While fine wire is wound on a thin, stretched mandrel, the wire's pull would bend the mandrel toward the rear. This small guide travels just ahead of the wire and holds the bare mandrel on its axis.

The mandrel is 2 mm thick and turns at up to 800 rpm. The wire pulls it rearward with up to 0.8 N. Its surface must not be scratched. The operator lays the mandrel in from the front, and swaps the guide when the mandrel size changes.

The guide is screwed to the side of an 8 mm thick metal arm with two M3 threads. From the mandrel's axis they lie 17 mm down, at 0.5 and 9.5 mm to the rear. The arm's top is 11 mm below the axis. We need 12 a year for this size.

The pull always comes from one side, so an open vee is enough: its flanks hold the mandrel against the rearward pull and in height, and the front stays free for loading. The flanks stand at 90 degrees and 1.05 mm from the axis, which leaves 0.05 mm beside a 2 mm mandrel. At the front edge the mouth is 11 mm high, easy to find by hand.

Acetal is softer than a metal mandrel and slides dry. At 800 rpm the surface moves at only 84 mm/s, under 0.8 N.

The guide is cut by laser from 8 mm sheet, 18 x 32 mm, so a guide for another mandrel size needs only a changed cutting file. Two 3.4 mm holes take the M3 screws. They leave 0.2 mm round the screws, and the laser cuts true to about 0.1 mm; both are more than the 0.05 mm beside the mandrel. So at each swap the guide is slid up to the stretched mandrel until both flanks all but touch it and it still lies straight, and only then are the screws tightened. That it turns freely is no proof: the open vee can push it aside but never pinch it. The outer corners are rounded to 1.5 mm.

CAD program (CadQuery, mm):

```python
"""Mandrel guide. x points to the rear and y up; the mandrel's axis runs along z at x = 90, y = 1045."""

import math
import cadquery as cq

CLEAR = {3: 3.4, 4: 4.5, 5: 5.5, 6: 6.6, 8: 9}  # ISO 273 clearance holes

AXIS_Y, AXIS_Z, MANDREL_D = 90, 1045, 2
STEADY_Z = (1022, 1034)
STEADY_TIP = AXIS_Y - 4
VEE, VEE_PLAY, VEE_SCREWS = (18, 32, 8), 0.05, [(y, sum(STEADY_Z) / 2) for y in (STEADY_TIP + 4.5, STEADY_TIP + 13.5)]


def make_mandrel_guide():
    """A vee that is open to the front; each size of mandrel has its own."""
    width, height, t = VEE
    apex = AXIS_Y + (MANDREL_D / 2 + VEE_PLAY) * math.sqrt(2)
    guide = (
        cq.Workplane("XY", origin=(STEADY_TIP, STEADY_Z[0], 0))
        .box(width, height, t, centered=False)
        .edges("|Z")
        .fillet(1.5)
    )
    vee = (
        cq.Workplane("XY")
        .polyline([(apex, AXIS_Z), (apex - 6, AXIS_Z + 6), (apex - 6, AXIS_Z - 6)])
        .close()
        .extrude(t)
    )
    screws = cq.Workplane("XY").pushPoints(VEE_SCREWS).circle(CLEAR[3] / 2).extrude(t)
    return guide.cut(vee).cut(screws)


result = make_mandrel_guide()
```
